Background: in a robot joint reducer, one central gear drives three cranks. This is the gear on each crank, 24,000 a year.

Requirements:
- Turn the crank at half the speed of the central gear, which has 16 teeth, module 1.75, 20 degree pressure angle and a profile shift of +0.3. The centres are 42 mm apart.
- Fit a ten-tooth spline, module 1.25, 20 degree pressure angle, profile shift +0.8, 15 mm over the tips. It must have no play that can be felt.
- Stay put between two 15 mm circlips, 1 mm thick, whose facing sides are 5 mm apart.
- Turn freely in a pocket of 70 mm diameter and 18 mm depth.
- Carry 307 N at the teeth in work and 1.5 kN in an emergency stop.
- All three gears must mesh with their cranks in phase.
- It must come off its spline again in a deep pocket, where no claw can reach behind it.

The teeth can't be ground after hardening.

Half speed means 32 teeth. A profile shift of -0.3 balances the pinion's +0.3 and keeps the centres at 42 mm, which gives 58.45 mm over the tips.

The emergency load on 8 mm of width is 1,500 / (8 × 1.75) = 107 MPa before the tooth's form factor, so carburised 16MnCr5 has plenty in hand. Each tooth is hobbed 0.04 mm thin to allow for distortion in hardening.

The circlips are only 5 mm apart, so both faces have a recess, 25 mm across and 1.5 mm deep. The clips sit inside it and the teeth keep their full width.

The spline is broached first, and the teeth are hobbed and the holes drilled in phase with it, so all three gears are alike. They must also go on alike: one spline tooth is 32 / 10 = 3.2 gear teeth, so a gear put on one spline tooth off stands a fifth of a pitch out of mesh. Two M6 threads on a 32 mm circle take a puller, and also show the fitter which way the gear stands: on every crank, one of them must lie one spline tooth, 36 degrees, anticlockwise from the upper eccentric, seen from the gear's end. Two plain 5 mm holes lie on the same circle.

CAD program (CadQuery, mm):

```python
"""Spur gear."""

import math
import cadquery as cq

SPUR_TEETH = 32
MODULE = 1.75
PRESSURE_ANGLE = 20
SHIFT = 0.3  # plus on the input gear, minus on the spur gears
BACKLASH = 0.04  # off each tooth, as the teeth are hobbed and hardened but not ground
GEAR_W = 8
GEAR_TIP_D = MODULE * (SPUR_TEETH + 2 - 2 * SHIFT)
RECESS_D, RECESS_DEPTH = 25, 1.5  # with a 45 degree wall; the same on the underside
GEAR_HOLE_PCD, GEAR_HOLE_D, PULLER_D = 32, 5, 6  # two plain holes, two M6 puller threads
SPLINE_D, SPLINE_TEETH, SPLINE_MODULE, SPLINE_SHIFT = 15, 10, 1.25, 0.8  # stub teeth
SPLINE_HUB_D = (12, SPLINE_D + 0.1)  # the gear's bore before broaching, and the bottom of its grooves


def polar(radius, angle):
    return radius * math.cos(math.radians(angle)), radius * math.sin(math.radians(angle))


def around(radius, count, phase=0):
    return [polar(radius, phase + 360 * k / count) for k in range(count)]


PULLER_XY = around(GEAR_HOLE_PCD / 2, 2)
GEAR_HOLE_XY = around(GEAR_HOLE_PCD / 2, 2, 90)


def flank(module, teeth, shift, tip_d, thinner):
    """One flank of an involute tooth on +x, as (radius, angle) from root to tip."""
    alpha = math.radians(PRESSURE_ANGLE)
    base, root = module * teeth / 2 * math.cos(alpha), module * (teeth / 2 - 1.25 + shift)
    half = (math.pi / 2 + 2 * shift * math.tan(alpha) - thinner / module) / teeth + math.tan(alpha) - alpha
    first, last = (math.sqrt(max(r / base, 1) ** 2 - 1) for r in (root, tip_d / 2))
    rolls = [math.sqrt(first**2 + (last**2 - first**2) * k / 6) for k in range(7)]
    return root, [(base * math.hypot(1, t), math.degrees(half - t + math.atan(t))) for t in rolls]


def gear_outline(module, teeth, shift, tip_d, thinner=0, phase=0):
    root, side = flank(module, teeth, shift, tip_d, thinner)
    foot, pitch = side[0][1], 360 / teeth
    outline = cq.Workplane("XY").moveTo(*polar(root, phase - foot))
    for middle in (phase + pitch * k for k in range(teeth)):
        rising = [polar(r, middle - a) for r, a in side]
        falling = [polar(r, middle + a) for r, a in reversed(side)]
        outline = (
            outline.lineTo(*rising[0])
            .spline(rising[1:], includeCurrent=True)
            .threePointArc(polar(tip_d / 2, middle), falling[0])
            .spline(falling[1:], includeCurrent=True)
            .lineTo(*polar(root, middle + foot))
            .threePointArc(polar(root, middle + pitch / 2), polar(root, middle + pitch - foot))
        )
    return outline.close()


teeth = gear_outline(MODULE, SPUR_TEETH, -SHIFT, GEAR_TIP_D, BACKLASH, 180 / SPUR_TEETH)
hub = (
    gear_outline(SPLINE_MODULE, SPLINE_TEETH, SPLINE_SHIFT, SPLINE_HUB_D[1])
    .extrude(GEAR_W)
    .union(cq.Workplane("XY").circle(SPLINE_HUB_D[0] / 2).extrude(GEAR_W))
)
recess = cq.Workplane(obj=cq.Solid.makeCone(RECESS_D / 2, RECESS_D / 2 - RECESS_DEPTH, RECESS_DEPTH))

gear = (
    teeth.extrude(GEAR_W)
    .cut(hub)
    .cut(recess)
    .cut(recess.mirror("XY").translate((0, 0, GEAR_W)))
    .faces(">Z")
    .workplane(origin=(0, 0, GEAR_W))
    .pushPoints(GEAR_HOLE_XY)
    .hole(GEAR_HOLE_D)
    .pushPoints(PULLER_XY)
    .cskHole(PULLER_D, PULLER_D + 2 * 0.2, 90)
)

result = gear
```
